Inside each prosthetic fingertip sits a small lever that the closing tendon pulls. Datum is the joint's axis, X to the fingertip, Z to its back.

The joint's pin is 2.5 mm and turns in the ears of the segment behind, which stand 3.9 mm apart; it must turn with your part. The tendon, a 1 mm cord, comes from behind on the palm side, parallel to that segment, and must act at 4.6 mm radius, through about 100 degrees from nearly straight. It ends in a crimped sleeve 2 mm across, which needs a seat. A plastic fingertip is to be fixed to your part; beyond X 7 you have room down to 3.8 mm below the axis, and out to X 24. Above lies a return spring, 3.5 mm across, from a pin 5.5 mm off the axis on the segment behind to one at X 25.5, Z 3. When the finger is closed, this spring bends over the joint.

The fingertip pushes with up to 8 N, 35 mm from the axis. 800 a year.

At 8 N the cord pulls 8 x 35 / 4.6 = 61 N, on a part only 3.5 mm wide. Printed nylon would creep under the sleeve and round the pin, so I mill the core from 7075-T6 and anodise it.

The palm side is a drum of 4.1 mm radius, which puts the cord's centre at 4.6 for the first 60 degrees of bend. The back shrinks to an eye of 2.8 mm radius, so the closed spring has a low, round surface to lie over. The pin is pressed into a 2.49 mm bore, with 1.55 mm of wall round it.

The cord rises through a 1.4 mm hole at X 4.6 to its sleeve, in a counterbore 1.8 mm deep. This is the weakest section: 8 N x 30 mm on about 1.5 x 3.7 mm gives some 70 MPa.

The drum ends at X 3.6, so past 60 degrees the cord pulls straight out of its hole. From a plain hole at X 4.2 it would act at only about 3.8 mm at 100 degrees: 8 N would then take 8 x 35 / 3.8 = 74 N. So hole and counterbore stand at X 4.6, and a slot milled from below, 1.5 mm wide and 1.2 mm deep, opens the hole's mouth from X 3.6 to X 5.8. It leaves the sleeve's seat whole, on 0.7 mm of metal. The cord runs straight from its sleeve and still acts at about 4.5 mm at 100 degrees, where 8 N takes 8 x 35 / 4.5 = 62 N.

A tang runs forward to X 19. It is 4.7 mm high, stays below the spring, and has two M2 threads 5 mm apart that hold the fingertip and keep it from twisting.

The part in FreeCAD (millimetres):

```python
"""Tip core. The drum that the tendon pulls, the eye over which the spring bends, and the tang for the tip shell. The joint's pin is pressed into it, and turns dry in the fork."""

import math
import FreeCAD as App
import Part
from FreeCAD import Vector

LEAD_IN = 0.3  # chamfer at both ends of the pin's bore
M2 = 2
JOINT_PIN_D = 2.5
BLOCK_FILLET = 1.6
DRUM_R, CORE_WIDTH, CORE_END = 4.1, 3.5, 19
CORE_TOP, CORE_WAIST, CORE_LOW = 1.7, -2, -3
CORE_EYE_R, CORE_GRIP, DRUM_END = 2.8, 0.01, 200  # the eye round the pin, its interference, and the angle at which the drum runs out to it
CORE_SCREW_X = (11, 16)
CORE_SCREW_Z = -0.65
TENDON_X, TENDON_HOLE, SLEEVE_D, SLEEVE_DEPTH = 4.6, 1.4, 2, 1.8
TENDON_MOUTH, MOUTH_WIDTH, MOUTH_DEPTH = (3.6, 5.8), 1.5, 1.2  # the slot under the tendon's hole, from and to in X


def polar(radius, degrees):
    return Vector(radius * math.cos(math.radians(degrees)), 0, radius * math.sin(math.radians(degrees)))


def mouths(piece, d):
    """The two rims of the bore of this diameter."""
    return [e for e in piece.Edges if isinstance(e.Curve, Part.Circle) and abs(2 * e.Curve.Radius - d) < 0.005]


def rounded_line(corners):
    """The edges of an open line through (x, z, radius) corners."""
    points = [Vector(x, 0, z) for x, z, _ in corners]
    edges, start = [], points[0]
    for i in range(1, len(points) - 1):
        corner, radius = points[i], corners[i][2]
        back = (points[i - 1] - corner).normalize()
        ahead = (points[i + 1] - corner).normalize()
        half = back.getAngle(ahead) / 2
        first = corner + back * (radius / math.tan(half))
        middle = corner + (back + ahead).normalize() * (radius / math.sin(half) - radius)
        last = corner + ahead * (radius / math.tan(half))
        edges += [Part.LineSegment(start, first).toShape(), Part.Arc(first, middle, last).toShape()]
        start = last
    return edges + [Part.LineSegment(start, points[-1]).toShape()]


CORE_OUTLINE = [(math.sqrt(DRUM_R ** 2 - CORE_WAIST ** 2), CORE_WAIST, 0), (6, CORE_WAIST, BLOCK_FILLET), (8, CORE_LOW, 1), (CORE_END, CORE_LOW, 2), (CORE_END, CORE_TOP, 2),
                (math.sqrt((CORE_EYE_R + BLOCK_FILLET) ** 2 - (CORE_TOP + BLOCK_FILLET) ** 2), CORE_TOP, 0)]

tang, rise = rounded_line(CORE_OUTLINE), math.degrees(math.atan2(CORE_TOP + BLOCK_FILLET, CORE_OUTLINE[-1][0]))
tang_start = Vector(CORE_OUTLINE[0][0], 0, CORE_WAIST)
tang_end = Vector(CORE_OUTLINE[-1][0], 0, CORE_TOP)
eye_start = polar(CORE_EYE_R, rise)
eye_end = polar(CORE_EYE_R, DRUM_END - math.degrees(math.acos(CORE_EYE_R / DRUM_R)))
drum_start = polar(DRUM_R, DRUM_END)

bend_middle = tang_end + Vector(0, 0, BLOCK_FILLET) + polar(BLOCK_FILLET, (270 + 180 + rise) / 2)
bend = Part.Arc(tang_end, bend_middle, eye_start).toShape()
eye = Part.Arc(eye_start, polar(CORE_EYE_R, 90), eye_end).toShape()
run_out = Part.LineSegment(eye_end, drum_start).toShape()
drum = Part.Arc(drum_start, Vector(0, 0, -DRUM_R), tang_start).toShape()

profile = Part.Face(Part.Wire(tang + [bend, eye, run_out, drum]))
profile.translate(Vector(0, -CORE_WIDTH / 2, 0))
core = profile.extrude(Vector(0, CORE_WIDTH, 0))

across = Vector(0, 1, 0)
core = core.cut(Part.makeCylinder((JOINT_PIN_D - CORE_GRIP) / 2, 2 * CORE_WIDTH, Vector(0, -CORE_WIDTH, 0), across))
for x in CORE_SCREW_X:
    core = core.cut(Part.makeCylinder(M2 / 2, 2 * CORE_WIDTH, Vector(x, -CORE_WIDTH, CORE_SCREW_Z), across))
core = core.makeChamfer(LEAD_IN, mouths(core, JOINT_PIN_D - CORE_GRIP))

# the tendon's sleeve sits in the counterbore
core = core.cut(Part.makeCylinder(TENDON_HOLE / 2, DRUM_R + CORE_TOP, Vector(TENDON_X, 0, -DRUM_R)))
core = core.cut(Part.makeCylinder(SLEEVE_D / 2, SLEEVE_DEPTH + 1, Vector(TENDON_X, 0, CORE_TOP - SLEEVE_DEPTH)))

# in this mouth the tendon leans freely as the finger closes
r = MOUTH_WIDTH / 2
left, right = TENDON_MOUTH[0] + r, TENDON_MOUTH[1] - r
z = CORE_WAIST + MOUTH_DEPTH
slot = Part.Wire([
    Part.LineSegment(Vector(left, -r, z), Vector(right, -r, z)).toShape(),
    Part.Arc(Vector(right, -r, z), Vector(right + r, 0, z), Vector(right, r, z)).toShape(),
    Part.LineSegment(Vector(right, r, z), Vector(left, r, z)).toShape(),
    Part.Arc(Vector(left, r, z), Vector(left - r, 0, z), Vector(left, -r, z)).toShape(),
])
core = core.cut(Part.Face(slot).extrude(Vector(0, 0, -2 * MOUTH_DEPTH)))

result = core
Part.show(result)
```
